A shaken vessel stands over a hole in a recess floor, and its drive turns underneath. This part keeps spilt solvent and acid on the floor and out of the drive. The datum is the floor's top face on the drive's axis.

Requirements:
- The floor is polypropylene, 3 mm thick, with a 50 mm hole. The joint must be tight.
- A counterweight spins in the hole, sweeping 40 mm in diameter and reaching 2 mm above the floor. It must also lift out upward for service.
- A drip ring 56 mm across circles above, its centre 2.4 mm off the axis. Its underside dips to 7 mm. Drips from its rim must land outside this part's opening.
- 150 are needed a year.

The collar is turned from polypropylene rod, because it can then be welded to a floor of the same plastic and resists the same spills. A 49.8 mm spigot, 2 mm deep, centres it in the hole. A flange of 54 mm overlaps the floor by 2 mm all round and gives the weld its edge.

The bore is 47 mm, so the counterweight passes with 3.5 mm on each side, both running and when lifted out. The neck's wall is 1.5 mm, which makes it 50 mm outside. At its nearest the drip ring's rim stands 28 − 2.4 = 25.6 mm from the axis, 0.6 mm outside the neck, so drips fall on the flange or the floor.

The neck rises 3.5 mm. That dams a shallow spill and leaves another 3.5 mm below the ring.

The model, in build123d:

```python
"""Floor collar."""

from build123d import *

CUP_HOLE = 50
COLLAR_D = 47
COLLAR_H = 3.5
COLLAR_WALL = 1.5
COLLAR_SPIGOT = CUP_HOLE - 0.2, -2  # centres it in the floor's hole
COLLAR = [(COLLAR_D, COLLAR_SPIGOT[1]), COLLAR_SPIGOT, (COLLAR_SPIGOT[0], 0), (CUP_HOLE + 4, 0), (CUP_HOLE + 4, COLLAR_WALL), (COLLAR_D + 2 * COLLAR_WALL, COLLAR_WALL), (COLLAR_D + 2 * COLLAR_WALL, COLLAR_H), (COLLAR_D, COLLAR_H)]
profile = COLLAR

with BuildPart() as body:
    with BuildSketch(Plane.XZ):
        Polygon(*[(d / 2, z) for d, z in profile], align=None)
    revolve(axis=Axis.Z)

result = body.part
```
